Slow air creeping along a drone's flat back must be turned aside before it reaches the space behind the engine inlet. The piece fills the gap between the deck and the inlet's sloping floor, both of aluminium: measured from the floor's front edge, on the middle line, that gap is 68 mm high, falls 12 mm in every 100 mm aft, and ends after 415 mm, with at least 250 mm free to each side. It also props the floor on the deck, meets air at 2.2 kPa and −60 °C, and seven a year are wanted.

I make it a vee in plan, point forward, about 315 mm long and 320 mm across the tails. Each side stands about 27° to the flow, so the air slides off to left and right. The nose is rounded to 4 mm, as a sharp one would chip.

The pressure is slight: 2,200 Pa on about 0.013 m², silicone included, is 30 N. The legs are about 14 mm thick, not for strength but to give broad faces for bonding to the deck below and the floor above. Behind the vee it is open, because a solid wedge would only add weight.

The top is cut to the floor's slope, so the height falls from about 57 mm at the nose to 19 mm at the tails, which leaves 2 mm for silicone both below and above. A sloping top on a swept vee would need several set-ups to mill. Printed in PA12 powder it comes out in one piece, and seven a year don't repay a mould.

A thin film of adhesive wouldn't last in the cold. From 20 to −60 °C PA12 shrinks about 0.6% more than aluminium, which makes 1.4 mm at the tails, 220 mm from the vee's middle, and a film of 0.15 mm can't give that much. So I bed the vee in 2 mm of silicone at top and bottom, of a grade that stays soft at −60 °C: 1.4 mm sideways stretches it aslant from 2 mm to 2.4 mm, about a fifth, which it bears. Small pads of the same silicone, already set, keep both gaps at 2 mm while it cures.

The model, in FreeCAD:

```python
"""Diverter. Stations count aft, so x = -station; the floor's front edge lies at x = -3145, and the deck at z = 620."""

import FreeCAD as App
import Part
from FreeCAD import Vector

DECK = 620
BOND = 0.15  # adhesive between a skin and what it lies on
NACELLE_ROWS = [  # station, radius of the crown, height of its centre, lower edge
    (3120, 226, 898, 690),
    (3720, 288, 852, DECK + BOND),
    (4400, 346, 830, DECK + BOND),
    (5000, 380, 820, DECK + BOND),
    (5800, 386, 820, DECK + BOND),
    (6800, 368, 820, DECK + BOND),
    (7450, 330, 826, DECK + BOND),
    (7950, 272, 844, DECK + BOND),
    (8230, 218, 872, DECK + BOND),
]
LIP_STATION = 3120
LIP_DEPTH = 25
COWL_JOINTS = (LIP_STATION + LIP_DEPTH, 4000, 5600, 8230)
FLOOR_END, FLOOR_DROP, DIVERTER = 3560, 50, (3200, 3520, 160)
DIVERTER_BED = 2  # soft silicone under and over the diverter, which shrinks more in the cold than deck and floor
Y = Vector(0, 1, 0)


def faired(rows, station):
    """The sizes at a station, on fair curves that pass through the rows and never overshoot them."""
    rates = [[(v - u) / (b[0] - a[0]) for u, v in zip(a[1:], b[1:])] for a, b in zip(rows, rows[1:])]
    slopes = [rates[0], *([2 * p * q / (p + q) if p * q > 0 else 0 for p, q in zip(a, b)] for a, b in zip(rates, rates[1:])), rates[-1]]
    k = min(max(sum(row[0] <= station for row in rows) - 1, 0), len(rows) - 2)
    run = rows[k + 1][0] - rows[k][0]
    t = (station - rows[k][0]) / run
    return [(1 + 2 * t) * (1 - t) ** 2 * a + t * (1 - t) ** 2 * run * p + t * t * (3 - 2 * t) * b + t * t * (t - 1) * run * q
            for a, b, p, q in zip(rows[k][1:], rows[k + 1][1:], slopes[k], slopes[k + 1])]


def floor_plane():
    """The underside of the inlet's floor; x runs forward."""
    station = COWL_JOINTS[0] + BOND
    way = Vector(FLOOR_END - station, 0, FLOOR_DROP)
    origin = Vector(-station - 0.2, 0, faired(NACELLE_ROWS, station)[2] + 1)
    return App.Placement(origin, App.Rotation(Vector(0, 0, 1), way.cross(Y)))


def make_diverter():
    """A wedge between deck and inlet that turns the slow air aside."""
    nose, tail, half = DIVERTER
    points = [(-nose, 0), (-tail, half), (-tail, half - 16), (-nose - 32, 0), (-tail, 16 - half), (-tail, -half)]
    outline = Part.makePolygon([Vector(x, y, DECK + DIVERTER_BED) for x, y in points + points[:1]])
    wedge = Part.Face(outline).extrude(Vector(0, 0, 100))
    # the upright edges at the nose, outside and inside
    wedge = wedge.makeFillet(4, [e for e in wedge.Edges if abs(e.CenterOfMass.y) < 1e-3])
    above = Part.makeBox(600, 400, 200, Vector(-500, -200, -DIVERTER_BED))
    return wedge.cut(above.transformed(floor_plane().toMatrix()))


result = make_diverter()
Part.show(result)
```
